- Wheel rim for a skid-steered robot of about 5 kg; 40 a year.
- Datum: the wheel's middle plane and axle.
- Tyre: 76 mm bore, beads 50 mm apart over their outsides, to be kept from walking sideways. It is glued to the rim, and the glue carries the torque.
- Drive hub, from inboard: a 12 mm hexagon 8 mm long, ending 5 mm inboard of the middle plane, with an M4 thread in its end. Behind the hexagon the hub is 14.3 mm round.
- Torque up to 1.2 N m either way; 150 N radial when one wheel lands.
- A 2 mm hexagon key must pass through, parallel to the axle and 32 mm from it, to reach screws in the body.
- Grass, grit and dust, dry weather.

Forty rims do not pay for a mould, and a socket, spokes and two lips in one piece would take several set-ups on a mill. Printed in PA12 powder, they cost no tooling.

The tyre sits on a 76 mm barrel between two lips of 80 mm. The barrel is 1.6 mm thick and stands on six spokes, 4 mm wide and 11 mm deep. At 1.2 N m each spoke carries 1,200/(6 × 36.4) = 5.5 N at its outer end, which bends it at the boss with about 5 MPa. Between two spokes, 32 mm out, there is over 25 mm of room for the key.

The 22 mm boss has a hexagon socket 12.3 mm across flats with a lead-in. It is 6 mm deep, less than the hub's 8 mm. The screw therefore clamps the 5 mm web against the hub's end, and the boss never bottoms on the round part behind.

The model, in CadQuery:

```python
"""Rim."""

import math

import cadquery as cq

M4_CLEAR = 4.5
TRACK = 420
RIM_D, RIM_W, RIM_LIP, RIM_WALL, SPOKES, SPOKE_W = 76, 54, 2, 1.6, 6, 4
RIM_BOSS_D, RIM_SOCKET, RIM_SOCKET_PLAY, RIM_WEB = 22, 6, 0.3, 5
MOTOR_X = 125  # from the robot's middle to the face of the wheel's gearbox; HUB_START counts outwards from there
HUB_START = 7
HUB_L = 73
HUB_HEX = 12
WHEEL_OUT = TRACK / 2 - MOTOR_X
HUB_END = HUB_START + HUB_L


def half_section(*corners):
    """A half section (radius, height), to be revolved about z."""
    return cq.Workplane("XZ").polyline(corners).close()


r, w, seat = RIM_D / 2, RIM_W / 2, HUB_END - WHEEL_OUT
rim = half_section(
    (r - RIM_WALL, -w),
    (r + RIM_LIP, -w),
    (r + RIM_LIP, RIM_LIP - w),
    (r, RIM_LIP - w),
    (r, w - RIM_LIP),
    (r + RIM_LIP, w - RIM_LIP),
    (r + RIM_LIP, w),
    (r - RIM_WALL, w),
).revolve(360, (0, 0), (0, 1))

base = cq.Workplane("XY", origin=(0, 0, seat - RIM_SOCKET))
star = base.circle(RIM_BOSS_D / 2).extrude(RIM_SOCKET + RIM_WEB)
spoke = base.box(r - RIM_WALL / 2, SPOKE_W, RIM_SOCKET + RIM_WEB, centered=(False, True, False))
for i in range(SPOKES):
    star = star.union(spoke.rotate((0, 0, 0), (0, 0, 1), i * 360 / SPOKES))

socket = base.polygon(6, (HUB_HEX + RIM_SOCKET_PLAY) / math.cos(math.pi / 6)).extrude(RIM_SOCKET)
lead_in = cq.Solid.makeCone(HUB_HEX / 2 + 1.2, HUB_HEX / 2, 1.2, pnt=cq.Vector(0, 0, seat - RIM_SOCKET))
screw_hole = base.circle(M4_CLEAR / 2).extrude(RIM_SOCKET + RIM_WEB)

result = (
    rim.union(star)
    .cut(socket)
    .cut(cq.Workplane(obj=lead_in))  # lead-in
    .cut(screw_hole)
)
```
